A toy robot's right shin and foot form one hollow body, split lengthwise, and this is the half away from the other leg. Places are given as distance behind the hip's plumb line and height above the floor. At the knee (2, 90) the thigh's tongue, 10.7 mm to this side of the split, has an 8.2 mm bore to turn on. A 3 mm pin, 24 mm long, at (-9, 83) carries a link 17 mm wide. In the foot are a roller, 18 mm across and 10 mm wide, on a 2 x 20 mm pin at (-24.5, 9), and wheels 22 mm across on an axle at (27, 11), reaching 6 mm to this side. The drive hangs on a 2.4 mm plate in the split with 2.5 mm holes at (27, 26) and (-12.5, 25); its motor, at (0, 14), reaches 21 mm to this side. A 20 N push on the foot puts about 95 N on this side of the knee. The outside should show no screws. 200,000 a year, for play on floors.

One shell from knee to toe saves an ankle joint and a separate sole. It is ABS, injection moulded with 1.7 mm walls, and all its openings reach the split, so the mould needs no slides.

At the knee a hollow peg, 8 mm across, stands 6.6 mm from the floor of the round knee cap, and its last 2.3 mm enter the tongue. Its ring of about 26 mm² sees 95 / 26 = 3.7 MPa in shear. Bending asks more: the tongue's wall bears about 5.3 mm from the peg's root, whose section modulus is about 43 mm³, which makes 95 x 5.3 / 43 = 12 MPa, against the 40 MPa or so at which ABS yields. The hollow avoids a sink mark in the knee cap.

The sole stands 2.5 mm above the floor, with slots for wheels and roller. Bosses on the wall take the ends of both pins, and their faces leave link and roller 0.3 mm of side play. Two 2.3 mm pegs pass through the drive's plate and on into the other half, so the drive is hung and the halves are lined up in one move.

Four posts take 2.3 mm tapping screws from the other half, and this side stays clean. The ankle disc, instep and raised band are for looks.

The part in CadQuery (millimetres):

```python
"""Right shin outer."""

import math
import cadquery as cq


def polar(centre, radius, angle):
    return centre[0] + radius * math.cos(math.radians(angle)), centre[1] + radius * math.sin(math.radians(angle))


WALL = 1.7
DRAFT, PIN_DRAFT = 1.2, 0.8
RUN = 0.3
SLIP = 0.1
LEAD_IN = 0.3
OVERRUN = 1.5  # a shell's form runs on past its seam and is trimmed there
ROUND = 99  # a corner that is rounded from the middle of one side to the middle of the next
SCREW_PILOT, SCREW_POST = 1.85, 4.8
SPIGOT = 1  # a post enters the boss of the other half by this much
ROD_D = 2
KNEE, ANKLE = (2, 90), (14, 34)
LINK_OFFSET = (-11, -7)
LINK_FOOT = (KNEE[0] + LINK_OFFSET[0], KNEE[1] + LINK_OFFSET[1])
SOLE_Z, SHIN_TOP = 2.5, 87.5
SHIN = [  # z, then (y, h) from front to back
    (19, (-15, 10), (-11, 15), (12, 19.5), (26, 15), (29, 7)),
    (31, (-18.5, 12), (-14, 16.5), (12, 21.5), (29, 17), (33, 8)),
    (41, (-20, 13), (-15.2, 17.8), (12, 22), (30.5, 18), (35.5, 8)),
    (52, (-19.2, 12.6), (-14.6, 17.2), (11, 21.6), (29, 18), (34, 8)),
    (63, (-18.8, 12), (-14.6, 15.6), (9, 19.6), (24.5, 16.8), (29.5, 8)),
    (75, (-21, 12), (-16.8, 15.4), (5, 16.7), (18, 15.4), (22.5, 8)),
    (SHIN_TOP, (-23.2, 12), (-19, 15.3), (2, 15.5), (12, 15), (15.5, 8))]
SHIN_CORNERS = (1.2, 1.5, ROUND, ROUND, ROUND)
SHIN_BEVEL = [(-27, 80.5), (-18, 89.5), (-27, 89.5)]
FOOT = [  # y, then (z, h) from sole to instep
    (-43, (9.5, 6), (11.5, 10), (17, 10), (19.6, 7.5), (21, 4)),
    (-40.5, (6.4, 11), (9.4, 16.6), (19, 16), (23.6, 11.5), (25.2, 5)),
    (-35, (4.4, 15.5), (8, 21.3), (19.4, 20.3), (26.8, 13.6), (29.2, 6)),
    (-26.5, (3.2, 19.2), (6.8, 23.4), (20.4, 22.5), (29.5, 15), (32.6, 6.5)),
    (-14, (SOLE_Z, 21), (6, 23.7), (22, 23), (30.5, 15.5), (35, 7)),
    (2, (SOLE_Z, 21), (6, 23.7), (23.5, 23.1), (30.5, 16), (35, 7)),
    (18, (SOLE_Z, 21), (6, 23.6), (23, 23), (30, 16), (34, 7)),
    (32, (SOLE_Z, 20.2), (6, 23), (22, 22), (29, 15.5), (32, 7)),
    (40, (SOLE_Z, 17), (6, 20.2), (20.5, 19.3), (26.5, 13.5), (28.5, 6)),
    (44, (3, 11), (6, 14), (18, 13.5), (22.5, 10), (24, 5))]
FOOT_CORNERS = (2.5, 2.5, 3.5, ROUND, ROUND)
INSTEP = [(0, [(-26.5, 30), (-21, 46.5), (-12, 46.5), (-12, 26), (-24, 26)]),
          (7.5, [(-26.2, 30), (-20.8, 46.2), (-12.2, 46.2), (-12.2, 26.2), (-23.8, 26.2)]),
          (9.5, [(-24.2, 30), (-19.4, 44.5), (-13, 44.5), (-13, 27), (-22.8, 27)]),
          (16.5, [(-21, 29.8), (-16, 37), (-13.5, 37), (-13.5, 27.5), (-20, 27.5)])]
INSTEP_HOLLOW = [(0, [(-24.4, 29.5), (-19.9, 44), (-15, 44), (-15, 28)]), (7, [(-24.2, 29.6), (-19.7, 43.8), (-15.2, 43.8), (-15.2, 28.2)]),
                 (13, [(-20.6, 29.8), (-17, 38), (-15.4, 38), (-15.4, 28.4)])]
TRIM = [(-29, 38), (-28.5, 28.5), (-23, 20.5), (-10, 19.5), (-4, 9), (31, 9), (36, 14), (47, 14), (47, 24), (38, 24), (32, 17), (-1, 17), (-8, 25),
        (-20, 26), (-24, 30.5), (-24.8, 38)]
TRIM_RISE = 0.4
ANKLE_DISC = [(0, 10), (13, 10), (12.6, 22.2), (11, 23.8), (7, 23.8), (6.6, 23.3), (5, 23.3), (4.6, 23.8), (0, 23.8)]  # (radius, h)
ANKLE_R, ANKLE_H = 12.6, 23.4
FORK_H, KNEE_R, KNEE_H, KNEE_PEG, KNEE_PEG_H = 10.9, 10, 17, 8, 8.4  # the hollow pegs take the link's whole force back
KNEE_DISC = [(0, FORK_H), (KNEE_R, FORK_H), (9.8, 15.6), (8.2, KNEE_H), (5, KNEE_H), (4.6, 16.5), (3.4, 16.5), (3, KNEE_H), (0, KNEE_H)]
KNEE_BLOCK, KNEE_BLOCK_H = [(7, 78), (7, 94), (16.5, 94), (18, 84), (15, 78)], 12.6
KNEE_GAP = (-17.6, 12.4, 84.6, 102)  # y, y, z, z
LEG_SCREWS = [(-35.5, 18), (-10.5, 52), (21, 52), (6, 74)]
WHEEL_GAP, ROLLER_GAP = (17, 37, 13), (-33.4, -15.8, 5.6)  # y, y, h
PIN_BOSS_WALL = 1.3
ROLLER_D, ROLLER_W, ROLLER_PIN = 18, 10, 20
ROLLER = (-24.5, ROLLER_D / 2)
CASE_WALL = 1.2
CASE_PEGS, CASE_PEG, CASE_POST = [(27, 26), (-12.5, 25)], 2.4, 4.4
LINK_SKIRT_W = 17
LINK_PIN = 24
LINK_ROD_D = 3


def spot(u, v, h):
    return cq.Vector(h, u, v)


def slope(angle):
    return math.tan(math.radians(angle))


def rect(u0, u1, v0, v1):
    return [(u0, v0), (u1, v0), (u1, v1), (u0, v1)]


def grown(outline, by):
    """The outline with each side moved out."""
    points = [cq.Vector(*p) for p in outline]
    way = math.copysign(1, sum(a.cross(b).z for a, b in zip(points, points[1:] + points[:1])))
    out = [(b - a).normalized().cross(cq.Vector(0, 0, way)) for a, b in zip(points, points[1:] + points[:1])]
    return [(p + (m + n) * (by / (1 + m.dot(n)))).toTuple()[:2] for p, m, n in zip(points, out[-1:] + out, out)]


def ring(points, corners=0):
    """A closed outline through the points, each corner rounded over the given length."""
    count = len(points)
    corners = corners if isinstance(corners, (list, tuple)) else [corners] * count

    def toward(k, other):
        way = points[other % count] - points[k]
        return points[k] + way * (0.5 if corners[k] == ROUND else min(corners[k] / way.Length, 0.4))

    edges = []
    for k in range(count):
        if corners[k]:
            edges.append(cq.Edge.makeBezier([toward(k, k - 1), points[k], toward(k, k + 1)]))
        if not corners[k] == corners[(k + 1) % count] == ROUND:
            edges.append(cq.Edge.makeLine(toward(k, k + 1), toward((k + 1) % count, k)))
    return cq.Wire.assembleEdges(edges)


def prism(outline, h0, h1, corner=0, draft=DRAFT, true_at=None):
    """An outline extruded from h0 to h1 and narrowing that way; it has its own size at h0, or at true_at."""
    lean = slope(draft) * math.copysign(1, h1 - h0)
    start = h0 if true_at is None else true_at
    wires = [ring([spot(u, v, h) for u, v in grown(outline, (start - h) * lean)], corner) for h in (h0, h1)]
    return cq.Workplane(obj=cq.Solid.makeLoft(wires, True))


def turned(at, profile):
    """A solid of revolution about the pull, from (radius, h)."""
    plane = cq.Plane(origin=(0, *at), xDir=(0, math.cos(1), math.sin(1)), normal=(0, math.sin(1), -math.cos(1)))
    return cq.Workplane(plane).polyline(profile).close().revolve(360, (0, 0), (0, 1), clean=False)


def peg(at, d, h0, h1, draft=0):
    """A round of diameter d at h0 that widens toward h1."""
    return turned(at, [(0, h0), (d / 2, h0), (d / 2 + abs(h1 - h0) * slope(draft), h1), (0, h1)])


def bore(at, d, h0, h1, draft=0):
    """A hole with a lead-in at its mouth h0; it narrows toward h1."""
    way = math.copysign(LEAD_IN, h1 - h0)
    return turned(at, [(0, h0 - way), (d / 2 + LEAD_IN, h0 - way), (d / 2 + LEAD_IN, h0), (d / 2, h0 + way),
                       (d / 2 - abs(h1 - h0) * slope(draft), h1), (0, h1)])


def dowel(at, d, h0, h1, draft=0):
    """A peg with a lead-in at its tip h1; it widens toward h0."""
    way = math.copysign(LEAD_IN, h1 - h0)
    return turned(at, [(0, h0), (d / 2 + abs(h1 - h0) * slope(draft), h0), (d / 2, h1 - way), (d / 2 - LEAD_IN, h1), (0, h1)])


def behind():
    """All that lies beyond the seam."""
    return cq.Workplane("YZ").rect(600, 600).extrude(-40)


def facing(points):
    return sum((a.cross(b) for a, b in zip(points, points[1:] + points[:1])), cq.Vector()).normalized()


def offset_net(net, inset):
    """A net of sections with every facet moved in by inset; the open side moves out."""
    last = len(net) - 1
    middles = [sum(row, cq.Vector()) * (1 / len(row)) for row in net]
    way = math.copysign(1, facing(net[0]).dot(middles[-1] - middles[0]))
    out = []
    for k, row in enumerate(net):
        end = facing(row) * (way if k else -way) if k in (0, last) else None
        out.append([])
        for i, p in enumerate(row):
            normals = [((row[(i + di) % len(row)] - p) * di).cross((net[k + dk][i] - p) * dk).normalized() * way for di in (1, -1)
                       for dk in (1, -1) if 0 <= k + dk <= last]
            rows, wanted = [cq.Vector(*(0.004 * (a == b) for b in range(3))) for a in range(3)], cq.Vector()
            for n in normals + ([end] if end is not None else []):
                weight = 60 if abs(n.x) < 0.06 or n.x < -0.95 else 1
                rows = [r + n * (weight * part) for r, part in zip(rows, n.toTuple())]
                wanted += n * (weight * inset * (0.3 if n.x < -0.95 else -1))
            a, b, c = rows
            move = (b.cross(c) * wanted.x + c.cross(a) * wanted.y + a.cross(b) * wanted.z) * (1 / a.dot(b.cross(c)))
            if end is not None:
                move += end * (inset * (0.3 if end.x < -0.95 else -1) - move.dot(end))
            out[-1].append(p + move)
    return out


def faired(net, knots):
    """Sections at even steps on smooth curves through the given ones."""
    last, count, out = len(net) - 1, 2 * len(net), []
    rates = [[(q - p) * (1 / (knots[k + 1] - knots[k])) for p, q in zip(net[k], net[k + 1])] for k in range(last)]
    ways = [rates[0]]
    for k in range(1, last):
        share = (knots[k + 1] - knots[k]) / (knots[k + 1] - knots[k - 1])
        ways.append([p * share + q * (1 - share) for p, q in zip(rates[k - 1], rates[k])])
    ways.append(rates[-1])
    for step in range(count + 1):
        s = knots[-1] * step / count
        k = min(sum(s >= knot for knot in knots), last) - 1
        span = knots[k + 1] - knots[k]
        t = (s - knots[k]) / span
        out.append([a * ((1 + 2 * t) * (1 - t) ** 2) + p * (span * t * (1 - t) ** 2) + b * (t * t * (3 - 2 * t)) + q * (span * t * t * (t - 1))
                    for a, b, p, q in zip(net[k], net[k + 1], ways[k], ways[k + 1])])
    return out


def skin(net, inset, corners, smooth=False):
    """The loft through a net of sections, inset by a wall's thickness."""
    knots = [0]
    for a, b in zip(net, net[1:]):
        knots.append(knots[-1] + sum((q - p).Length for p, q in zip(a, b)) / len(a))
    net = offset_net(net, inset) if inset else net
    corners = [c if c in (0, ROUND) else max(c - 0.4 * inset, 0.4) for c in corners]
    wires = [ring(row, corners) for row in (faired(net, knots) if smooth else net)]
    return cq.Workplane(obj=cq.Solid.makeLoft(wires, not smooth))


def half_net(rows, lying=False, past=OVERRUN):
    """The sections of a half shell, drafted all round its seam. Rows stand along v, or along u if lying."""
    seam = [(row[1][0], row[0]) for row in rows] + [(row[-1][0], row[0]) for row in reversed(rows)]
    inward = [(u - a, v - b) for (u, v), (a, b) in zip(grown(seam, -slope(DRAFT)), seam)]
    net = []
    for k, (level, first, *middle, final) in enumerate(rows):
        (u0, v0), (u1, v1) = inward[k], inward[-1 - k]
        shear = v0 if k in (0, len(rows) - 1) else 0
        points = [(first[0] + u0 * h, level + v0 * h, h) for h in (-past, first[1])] + [(u, level + shear * h, h) for u, h in middle]
        points += [(final[0] + u1 * h, level + v1 * h, h) for h in (final[1], -past)]
        net.append([spot(*((v, u) if lying else (u, v)), h) for u, v, h in points])
    return net


def hull(rows, inset, corners, lying=False, past=OVERRUN):
    """The form of a half shell, lofted along its seam."""
    return skin(half_net(rows, lying, past), inset, (0, *corners, 0), smooth=True)


def mound(rows, corner=1):
    """The form of a half shell, lofted along its pull through (h, outline)."""
    (h0, first), (h1, second) = rows[:2]
    share = -OVERRUN / (h1 - h0)
    start = (h0 - OVERRUN, [(u + (a - u) * share, v + (b - v) * share) for (u, v), (a, b) in zip(first, second)])
    return skin([[spot(u, v, h) for u, v in outline] for h, outline in (start, *rows[1:])], 0, [corner] * len(first))


def height(form, at):
    """How high the form's surface stands over a point of the seam."""
    line = cq.Edge.makeLine(spot(*at, 0), spot(*at, 40))
    return max(vertex.X for vertex in line.intersect(form.val()).Vertices())


def pilot(at, form, top=-SPIGOT):
    """The hole in a screw's post, cored on toward the wall."""
    floor = min(height(form, polar(at, SCREW_PILOT / 2, a)) for a in range(0, 360, 90)) - WALL
    return bore(at, SCREW_PILOT, top, min(floor, top + 9 * SCREW_PILOT), PIN_DRAFT)


def foot_form(inset=0):
    return hull(FOOT, inset, FOOT_CORNERS, lying=True, past=2 * OVERRUN)


def lower_leg_form(inset=0):
    """Shin, foot, ankle disc and knee block as one body."""
    if inset:
        ankle = peg(ANKLE, 2 * (ANKLE_R - inset), ANKLE_H - inset, 10, 2)
    else:
        ankle = turned(ANKLE, ANKLE_DISC)
    return (
        hull(SHIN, inset, SHIN_CORNERS)
        .cut(prism(grown(SHIN_BEVEL, inset), 20, -3, true_at=0))
        .union(foot_form(inset))
        .union(prism(grown(KNEE_BLOCK, -inset), -OVERRUN - 0.2 - inset / 2, KNEE_BLOCK_H - inset, 1, true_at=0))
        .union(ankle)
    )


def lower_leg_openings():
    """The mouth for knee and link, and the slots in the sole."""
    slots = [prism(rect(y0, y1, -2, SOLE_Z + WALL + 2.5), -2, h, true_at=0) for y0, y1, h in (WHEEL_GAP, ROLLER_GAP)]
    return [prism(rect(*KNEE_GAP), -2, FORK_H, true_at=FORK_H), *slots]


def knee_hollow(inset=WALL):
    return peg(KNEE, 2 * (KNEE_R - inset), KNEE_H - 0.3 - inset, FORK_H - 1, 3)


def lower_leg():
    """The outer side of the shin and foot."""
    form = lower_leg_form()
    pins = ((ROLLER, ROD_D, ROLLER_W, ROLLER_PIN), (LINK_FOOT, LINK_ROD_D, LINK_SKIRT_W, LINK_PIN))
    shell = (
        form
        .union(turned(KNEE, KNEE_DISC))
        .union(mound(INSTEP, corner=0.6))
        .union(foot_form(-TRIM_RISE).intersect(prism(TRIM, -2, 26, 1, PIN_DRAFT, true_at=12)))
    )

    hollow = lower_leg_form(WALL).union(behind())
    for opening in lower_leg_openings():
        hollow = hollow.union(opening)
    hollow = hollow.union(knee_hollow()).union(mound(INSTEP_HOLLOW, corner=0.6))
    for at in LEG_SCREWS:
        hollow = hollow.cut(peg(at, SCREW_POST, -SPIGOT, 35, PIN_DRAFT))
    for at, d, width, _ in pins:
        hollow = hollow.cut(peg(at, d + 2 * PIN_BOSS_WALL, width / 2 + RUN, 30, PIN_DRAFT))
    for at in CASE_PEGS:
        hollow = hollow.cut(peg(at, CASE_POST, CASE_WALL + SLIP / 2, 30, PIN_DRAFT))
    shell = shell.cut(hollow)

    shell = shell.union(dowel(KNEE, KNEE_PEG, KNEE_H - 1, KNEE_PEG_H, PIN_DRAFT))
    shell = shell.cut(peg(KNEE, KNEE_PEG - 2.6, KNEE_H - 2, 0, PIN_DRAFT))
    for at, d, width, pin in pins:
        shell = shell.cut(bore(at, d + 0.14, width / 2 + RUN, pin / 2 + RUN, PIN_DRAFT))
    for at in CASE_PEGS:
        shell = shell.union(dowel(at, CASE_PEG - SLIP, 2, -3.5, PIN_DRAFT))
    for at in LEG_SCREWS:
        shell = shell.cut(pilot(at, form))
    return shell


result = lower_leg().mirror("YZ")
```
